Between the first bone and the tip of a robotic finger sits a link with two parallel hinges 28 mm apart, each on a 3 mm steel pin. Measured from the root axis, with y toward the palm side, the first bone offers a round tongue 8.4 mm wide and 5 mm in radius, and the fingertip a fork 9 mm wide inside; the root hinge bends 90° and the far one 80°, both stopping at straight, while a 0.6 mm cord passes the axes at y 5 and y 4.5, an elastic strip 8 mm wide along the back at y −5 must be held at x 12, and a rubber pad 8 by 10 by 2 mm is glued on the palm side. The tip may be pushed sideways or toward the back with 10 N, 54 mm from the root axis. Thirty are made a year for indoor use.

A push toward the back sets the hinges, as it drives them against their stops. At the root, the stop faces bear about 3.2 mm from the pin's axis, so 10 × 54 = 540 N mm puts some 170 N on them and on the pin. That is 85 N a cheek, about 9 MPa on the stop faces and 8 MPa under the pin, where PETG yields near 45 MPa. The far hinge takes under half of that. Sideways, the same 540 N mm is carried by two cheeks about 12.4 mm apart, so each takes some 44 N. They are 3.4 mm thick at the pin. At the far end the moment is 260 N mm, about 3 MPa across the tongue's bore.

The bone is printed in PETG on its back, so the layers run from hinge to hinge. The cheeks are then reamed to 2.97 mm to grip the pin, and the tongue is drilled to 3.1 mm to run on it.

Square faces at the back stop both hinges at straight. The palm side slopes by 45° and 40°, half of each hinge's swing. The cord runs in a 1.5 mm channel that opens into a 2 mm groove over the tongue, so the cord can lift out as the joint bends.

A pocket at x 12, wider at its foot than at its mouth, takes silicone that cures and holds the strip. The pad's seat is 0.5 mm deep, so 1.5 mm of rubber stands proud.

The part in CadQuery (millimetres):

```python
"""Middle bone."""

import math
import cadquery as cq

PLAY = 0.3  # between printed faces that move or pass
FIT = 0.2  # on each side, between printed faces that are pushed together
LEAD = 0.4  # lead-in chamfers
KNUCKLE_R = 5  # the axis lies this far inside the back
TONGUE_W = 8.4
PIN_BORE, PIN_SEAT = 3.1, 2.97  # it runs in the drilled tongue, and is pressed into both cheeks, which are reamed in line; a drift takes it out
SWELL_L, BONE_SECTIONS = 13, 11
CHANNEL_D = 1.5
MOUTH_D, MOUTH_L = 1.2, 1  # each channel leaves its V square to the face, so the tendon bends over a blunt edge
GROOVE_W = 2  # over a bone's tongue the channel is open, so the tendon lifts out as the hinge bends
PAD_T = 2
PAD_SUNK = 0.5
PAD_LENGTH = 8
KEY_D, KEY_FOOT_D, KEY_H = 5, 6, 2  # clear silicone that cures in an undercut pocket and bonds to the stretched strip

length = 28  # from axis to axis
sweeps = (90, 80)  # what each hinge can do
key = 12  # from the first axis to the strip's key
eyes = (5, 4.5)  # the channel passes each axis this far on the palm side
width = 18
thick = 16
hinge_waist = 0.8  # its radius is this much smaller at the hinges


def slope(sweep):
    """How far a face of a hinge's V leans from the axis, per mm of depth."""
    return math.tan(math.radians(sweep / 2))


def shoulder_room(sweep, reach=30):
    """What a joint takes from the piece that carries its tongue: a stop face at the back, half the V."""
    return (
        cq.Workplane("XY")
        .polyline([(-KNUCKLE_R, -reach), (reach, -reach), (reach, reach), (-reach * slope(sweep), reach), (0, 0), (-KNUCKLE_R, 0)])
        .close()
        .extrude(width, both=True)
        .union(cq.Workplane("XY").circle(KNUCKLE_R + PLAY).extrude(width, both=True))
    )


def tongue(sweep):
    """The round end over which the strip stretches, with the web that carries it."""
    half = math.radians(sweep / 2)
    web, rise = KNUCKLE_R + 2, (KNUCKLE_R + 1) * math.cos(half)
    middle = half / 2  # of the round end, which runs from the back to the V
    part = (
        cq.Workplane("XY")
        .moveTo(0, -KNUCKLE_R)
        .threePointArc(
            (KNUCKLE_R * math.cos(middle), KNUCKLE_R * math.sin(middle)),
            (-KNUCKLE_R * math.sin(half), KNUCKLE_R * math.cos(half)),
        )
        .lineTo(-rise * slope(sweep), rise)
        .lineTo(-web, rise)
        .lineTo(-web, -KNUCKLE_R)
        .close()
        .extrude(TONGUE_W / 2, both=True)
    )
    edge = TONGUE_W / 2
    for side in (-1, 1):  # lead-in on the end that enters the fork
        part = part.cut(
            cq.Workplane("XZ")
            .polyline([
                (KNUCKLE_R - 2 * LEAD, side * (edge + LEAD)),
                (KNUCKLE_R + LEAD, side * (edge - 2 * LEAD)),
                (KNUCKLE_R + LEAD, side * (edge + LEAD)),
            ])
            .close()
            .revolve(80, (0, 0, 0), (0, 1, 0))
        )
    return part.cut(cq.Workplane("XY").circle(PIN_BORE / 2).extrude(TONGUE_W, both=True))


def edge_x(eye, sweep):
    """How far from its axis a tendon bends out of the channel."""
    return (eye + CHANNEL_D / 2) * slope(sweep) + MOUTH_L / math.cos(math.radians(sweep / 2))


def mouth(axis, eye, sweep):
    """Blunts the channel's edge in the face beyond an axis."""
    edge = axis * cq.Location((edge_x(eye, sweep), eye + CHANNEL_D / 2, 0), (0, 0, 1), -sweep / 2)
    tool = cq.Workplane("YZ").circle(MOUTH_D / 2).extrude(1.5 * MOUTH_L, both=True)
    return cq.Workplane(obj=tool.val().moved(edge * cq.Location((-MOUTH_L, -MOUTH_D / 2, 0))))


def fade(distance):
    return math.cos(math.pi / 2 * min(distance / SWELL_L, 1)) ** 2


radius, pad = width / 2, thick - KNUCKLE_R
centre = pad - radius

sections = []
for step in range(BONE_SECTIONS):  # it swells from each hinge to its pad
    x = -KNUCKLE_R - 1 + step * (length + KNUCKLE_R + 1) / (BONE_SECTIONS - 1)
    waist = hinge_waist * (fade(abs(x)) + fade(length - x))
    plane = cq.Plane(origin=(x, centre - 2.5 * waist, 0), xDir=(0, -1, 0), normal=(1, 0, 0))
    sections.append(cq.Workplane(plane).circle(radius - waist).val())
part = cq.Workplane(obj=cq.Solid.makeLoft(sections))

# from the side, with the pad's seat
floor = pad - PAD_T
crown = floor + PAD_SUNK
middle = (length + floor * (slope(sweeps[0]) - slope(sweeps[1]))) / 2
seat_l = PAD_LENGTH + 2 * FIT
v_angle = math.radians(90 - sweeps[0] / 2)
arc_angle = (v_angle + math.pi) / 2
side = (
    cq.Workplane("XY")
    .moveTo(-KNUCKLE_R, -KNUCKLE_R)
    .lineTo(length, -KNUCKLE_R)
    .lineTo(length, 0)
    .lineTo(length - crown * slope(sweeps[1]), crown)
    .lineTo(middle + seat_l / 2, crown)
    .lineTo(middle + seat_l / 2, floor)
    .lineTo(middle - seat_l / 2, floor)
    .lineTo(middle - seat_l / 2, crown)
    .lineTo(crown * slope(sweeps[0]), crown)
    .lineTo(KNUCKLE_R * math.cos(v_angle), KNUCKLE_R * math.sin(v_angle))
    .threePointArc((KNUCKLE_R * math.cos(arc_angle), KNUCKLE_R * math.sin(arc_angle)), (-KNUCKLE_R, 0))
    .close()
    .extrude(width, both=True)
)
part = part.intersect(side)

# fork
fork = (
    cq.Workplane("XY", origin=(0, -KNUCKLE_R, 0))
    .slot2D(2 * KNUCKLE_R + 2 * (KNUCKLE_R + PLAY), 2 * (KNUCKLE_R + PLAY), 90)
    .extrude(TONGUE_W / 2 + PLAY, both=True)
)
pin = cq.Workplane("XY").circle(PIN_SEAT / 2).extrude(width, both=True)
room_r = (PIN_BORE + 3 * LEAD) / 2
pin_lead = (
    cq.Workplane("XZ", origin=(0, 0, radius - hinge_waist - 0.3))
    .polyline([(0, -1), (PIN_SEAT / 2, -1), (PIN_SEAT / 2, -LEAD), (PIN_SEAT / 2 + LEAD, 0), (room_r, 0), (room_r, 2), (0, 2)])
    .close()
    .revolve(360, (0, 0, 0), (0, 1, 0))
)
part = part.cut(fork).cut(pin).cut(pin_lead).cut(pin_lead.mirror("XY"))

part = part.cut(shoulder_room(sweeps[1]).translate((length, 0, 0)))
part = part.union(tongue(sweeps[1]).translate((length, 0, 0)))

strip_key = (
    cq.Workplane("XY", origin=(key, -KNUCKLE_R, 0))
    .polyline([(0, 0), (KEY_D / 2, 0), (KEY_FOOT_D / 2, KEY_H), (0, KEY_H)])
    .close()
    .revolve(360, (0, 0, 0), (0, 1, 0))
)
part = part.cut(strip_key)

# where the tendon's channel enters and leaves the bone
start = cq.Vector(edge_x(eyes[0], sweeps[0]), eyes[0], 0)
end = cq.Vector(length - edge_x(eyes[1], sweeps[1]), eyes[1], 0)
way = (end - start).normalized()
channel = (
    cq.Workplane(cq.Plane(origin=start - way * start.x, xDir=(0, 0, 1), normal=way))
    .circle(CHANNEL_D / 2)
    .extrude(length + KNUCKLE_R + 1)
)
part = part.cut(channel)
part = part.cut(mouth(cq.Location((0, 0, 0)), eyes[0], sweeps[0]))
part = part.cut(mouth(cq.Location((length, 0, 0), (0, 1, 0), 180), eyes[1], sweeps[1]))

# groove: all of the tongue that lies over the channel
over = cq.Workplane(cq.Plane(origin=end, xDir=way, normal=(0, 0, 1))).box(
    3 * KNUCKLE_R, 2 * KNUCKLE_R, 2 * GROOVE_W, centered=(False, False, True)
)
groove = (
    cq.Workplane("XY", origin=(length, 0, 0))
    .circle(KNUCKLE_R + PLAY / 2)
    .extrude(GROOVE_W / 2, both=True)
    .intersect(over)
)
part = part.cut(groove)

result = part
```
